The stage bed of a benchtop plate washer must stand 8 mm above its sheet-metal base cover, so that 3 mm sensor leads can cross underneath, and this piece fills the gap between the two flat faces. Measured from its middle, four M5 screws in a row at -78, -26, 26 and 78 mm pass down through bed, piece and cover into a deck; the bed bears only from 13 mm in front of the screw line to 28 mm behind it, and a cable grommet begins 95 mm from the middle at one end. All that stands above weighs 18 kg, which one piece may have to carry alone for a moment, splashes of saline are possible, and 160 pieces are needed a year.

This is a spacer, so I want it to be a length of bar and nothing more. Flat aluminium bar, 20 x 8 mm, already has the height; it is sawn to 176 mm, drilled and anodised against the saline. The four pieces of a machine should come from the same bar, so that they are equally thick and the bed isn't twisted when it is screwed down.

The screw line runs down the middle. That puts 10 mm of bar in front of it, inside the 13 mm on which the bed bears. The ends lie 10 mm beyond the outer screws, at 88 mm, and stay 7 mm short of the grommet. The holes are 5.5 mm, plain clearance for M5, since the thread is in the deck.

Load decides nothing here: 180 N over 176 x 20 mm is 0.05 MPa.

The model, in FreeCAD:

```python
"""Riser."""

import FreeCAD as App
import Part
from FreeCAD import Vector

CLEARANCE = {2: 2.2, 2.5: 2.9, 3: 3.4, 4: 4.5, 5: 5.5, 6: 6.6, 8: 9}
RISER_L, RISER_W, RISER_H, RISER_PITCH = 176, 20, 8, 52
RISER_HOLES = [(k - 1.5) * RISER_PITCH for k in range(4)]


def make_riser():
    riser = Part.makeBox(RISER_L, RISER_W, RISER_H, Vector(-RISER_L / 2, -RISER_W / 2, 0))
    holes = [Part.makeCylinder(CLEARANCE[5] / 2, RISER_H + 2, Vector(x, 0, -1)) for x in RISER_HOLES]
    return riser.cut(holes)


result = make_riser()
Part.show(result)
```
